- Connects a gearbox's output flange to the universal joint hanging under it, in a robot's tool drive.
- Datum: the flange's face, z = 0, downward negative; mm.
- Gearbox flange: 28 diameter, with a centre recess 12 wide and 4 deep. Six holes lie on a 20 circle, 60° apart: one for a 3 mm dowel (H7, 4 deep), five M3 threads 8 deep.
- The gearbox is already mounted: nothing may be pressed into it.
- Joint: a clamping hub of 20 outside diameter and 8 bore, 9 long. Its top face stands at z = −8, the joint's pivot at z = −29. In work the joint bends by up to 31°.
- Torque: 3.8 N·m, reversing. Pull: up to 1.0 kN if the robot's arms stall against the shaft's end stop.
- Dust and splashes; the joint is taken off for service.
- 100 a year.

Reversing torque and a clamp that is opened for service call for a hard-wearing steel shaft: 42CrMo4, turned from both sides, drilled and chromed. The 7.98 mm stub, 8.8 mm long, fits the hub's bore. It sees 38 MPa from the torque and 20 MPa from the pull. Bending at its root weighs more: with the joint at 31°, the torque adds up to 2.3 N·m, or 46 MPa, and the pull, acting 21 mm below, 10.8 N·m, or 217 MPa. All at once, and even if both bent it the same way, they would come to an equivalent stress of about 290 MPa. The steel is bought tempered and yields at 650 MPa or more.

A plate 28 mm across and 4 mm thick takes five M3 × 10 screws, with 6 mm of thread in the flange. Their heads end at z = −7, which leaves 1 mm to the hub. A 13 mm collar between the heads carries the stub down to z = −8.

The dowel's hole is 2.97 mm, so the dowel is pressed into the bare stub and slides into the gearbox. Carrying all the torque alone, it would see 380 N, or 54 MPa in shear.

The spigot is 11.9 mm in the 12 mm recess. That play lets spigot and dowel enter together despite small errors in their spacing.

CAD program (FreeCAD, mm):

```python
"""Drive stub."""

import math
import FreeCAD as App
import Part
from FreeCAD import Vector

CLEARANCE = {2: 2.4, 3: 3.4, 4: 4.5, 5: 5.5, 8: 9}
LEAD_IN = 0.4
FLANGE_PLAY, DOWEL_PRESS = 0.1, 0.03  # room for spigot and dowel to enter a reducer's flange together; undersize reamer for an h8 dowel


def polar(radius, angle):
    return radius * math.cos(math.radians(angle)), radius * math.sin(math.radians(angle))


def ring(diameter, count):
    return [polar(diameter / 2, 360 * k / count) for k in range(count)]


WRIST_REDUCER = dict(face=28, face_pcd=20, face_holes=6, recess=12)
ARM_SPIGOT_L = 3
STUB_D, STUB_L, CLAMP_PLAY = 8, 8.8, 0.02
DRIVE_STUB_L, DRIVE_STUB_T, DRIVE_COLLAR_D = 8, 4, 13
STUB_SPIGOT_D = WRIST_REDUCER["recess"] - FLANGE_PLAY
STUB_DOWEL_D = 3
STUB_DOWEL_HOLE_D = STUB_DOWEL_D - DOWEL_PRESS


def chamfered(profile):
    """A turned profile of (diameter, z) or (diameter, z, chamfer), as plain (diameter, z) corners."""
    points = []
    for k, (d, z, *size) in enumerate(profile):
        for other in (profile[k - 1], profile[(k + 1) % len(profile)]) if size else ():
            share = size[0] / math.hypot((other[0] - d) / 2, other[1] - z)
            points.append((d + (other[0] - d) * share, z + (other[1] - z) * share))
        points += [] if size else [(d, z)]
    return points


def turn(profile):
    points = [Vector(d / 2, 0, z) for d, z in chamfered(profile)]
    half = Part.Face(Part.makePolygon(points + points[:1]))
    return half.revolve(Vector(0, 0, 0), Vector(0, 0, 1), 360)


def holes(diameter, z0, z1, at):
    return [Part.makeCylinder(diameter / 2, z1 - z0, Vector(x, y, z0)) for x, y in at]


def face_holes(reducer):
    """The holes of a reducer's output face: the dowel's, then the screws'."""
    points = ring(reducer["face_pcd"], reducer["face_holes"])
    return points[:1], points[1:]


STUB_FIT_D = STUB_D - CLAMP_PLAY
DRIVE_STUB = [(0, -DRIVE_STUB_L - STUB_L), (STUB_FIT_D, -DRIVE_STUB_L - STUB_L, LEAD_IN), (STUB_FIT_D, -DRIVE_STUB_L),
              (DRIVE_COLLAR_D, -DRIVE_STUB_L), (DRIVE_COLLAR_D, -DRIVE_STUB_T),
              (WRIST_REDUCER["face"], -DRIVE_STUB_T, LEAD_IN), (WRIST_REDUCER["face"], 0), (STUB_SPIGOT_D, 0),
              (STUB_SPIGOT_D, ARM_SPIGOT_L, LEAD_IN), (0, ARM_SPIGOT_L)]

dowel, screws = face_holes(WRIST_REDUCER)
stub = turn(DRIVE_STUB)
stub = stub.cut(holes(STUB_DOWEL_HOLE_D, -DRIVE_STUB_T, 0, dowel)
                + holes(CLEARANCE[3], -DRIVE_STUB_T, 0, screws))

result = stub
Part.show(result)
```
